The elbow housing of a robot arm is open at the back, where its wiring is plugged in. This part closes it and comes off for repairs.

Take the elbow axis as origin, x forward, y across, z up (mm).

1. The housing's joint face is the plane x = −72. It runs from z = 7 to 114. It is 164 wide at the bottom and 160 at the top, with corners rounded to 12.
2. The housing has four M4 threads, 9 deep, at y = ±68, z = 32 and 100.
3. Cables loop out behind the plugs to x = −80.
4. It must keep out dust and oil mist, stand knocks in a workshop, and continue the housing's painted outside without a step.
5. We need 400 a year.

The cables need a hollow lid and not a plate, since they stand 8 mm out of the joint face. The lid is about 29 mm deep at its fullest, which leaves some 14 mm inside, beyond x = −80, there.

Sand-cast A356 suits a rounded, knock-proof shell at this volume. The wall is 6 mm and the outer edges are rounded to 12 like the housing's. The outside tapers back from the joint by 1.1° for draft, and the inside by twice that, so both leave the mould and the core.

Four bosses run out into the side walls and carry the screws. The upper two also run up into the roof. Without that they would stop 1.5 mm short of it at the joint face and leave a slit about 7 mm deep, and a fin of sand that thin breaks off the core. Each hole is counterbored from behind until 8 mm of metal is left under the head. An M4 × 16 then reaches 8 mm into the housing, where a plain hole through the full depth would need a much longer screw. The joint face is milled flat to take a liquid gasket.

The model, in CadQuery:

```python
"""Elbow cover."""

import math
import cadquery as cq

ELBOW_RISE = 50
DRAFT = 1.1
LEAN = math.tan(math.radians(DRAFT))
WALL = 6  # of the castings
CLEARANCE = {2.5: 2.9, 3: 3.4, 4: 4.5, 5: 5.5, 6: 6.6, 8: 9, 10: 11}
COUNTERBORE = {2.5: 5, 3: 6.2, 4: 8, 5: 10}
ELBOW_HALF, ELBOW_EDGE, ELBOW_FRONT, ELBOW_TOP, ELBOW_SEAM = 82, 12, 61, 114, -72
ELBOW_SIDE = [(ELBOW_FRONT, -15), (ELBOW_FRONT, ELBOW_TOP), (-86, ELBOW_TOP), (-102, 29), (-42, -15)]
ELBOW_ROOM = [(55, -9), (55, 108), (-81, 108), (-95, 32), (-40, -9)]
ELBOW_COVER_SCREWS = [(y, z) for y in (-68, 68) for z in (32, 100)]

SEAM = cq.Plane(origin=(ELBOW_SEAM, 0, 0), xDir=(0, 0, 1), normal=(-1, 0, 0))


def elbow_block(side, half, edge, lean_x):
    """The elbow behind the seam; lean_x gives the rear cover its draft, from the seam back."""
    side = [(x, z + lean_x * (x - ELBOW_SEAM) * (z > ELBOW_RISE)) for x, z in side]
    block = cq.Workplane("XZ").polyline(side).close().extrude(half + 20, both=True)
    for s in (-1, 1):
        flank = cq.Plane(origin=(ELBOW_SEAM, s * half, 0), normal=(-lean_x, s, LEAN))
        block = block.cut(cq.Workplane(flank).rect(500, 500).extrude(100))
    behind = cq.Workplane(SEAM).rect(500, 500).extrude(100)
    return block.edges().fillet(edge).intersect(behind)


def seam_bosses(depth, taper=0):
    """The four bosses for the cover's screws, run out into the side walls, and the upper two also up into the roof."""
    slots = (
        cq.Workplane(SEAM)
        .pushPoints([(z, y + math.copysign(7, y)) for y, z in ELBOW_COVER_SCREWS])
        .slot2D(14 + 13, 13, 90)
        .extrude(depth, taper=taper)
    )
    # fills the slit under the roof, which is too thin for a sand core
    fills = (
        cq.Workplane(SEAM)
        .pushPoints([(z + 7, y + math.copysign(7, y)) for y, z in ELBOW_COVER_SCREWS if z > ELBOW_RISE])
        .rect(14, 26)
        .extrude(depth, taper=taper)
    )
    return slots.union(fills)


skin = elbow_block(ELBOW_SIDE, ELBOW_HALF, ELBOW_EDGE, LEAN)
room = elbow_block(ELBOW_ROOM, ELBOW_HALF - WALL, ELBOW_EDGE - WALL, 2 * LEAN).cut(seam_bosses(30, -2))

cover = (
    skin.cut(room)
    .copyWorkplane(cq.Workplane(SEAM).workplane(offset=32))
    .pushPoints([(z, y) for y, z in ELBOW_COVER_SCREWS])
    .cboreHole(CLEARANCE[4], COUNTERBORE[4], 24)
)

result = cover
```
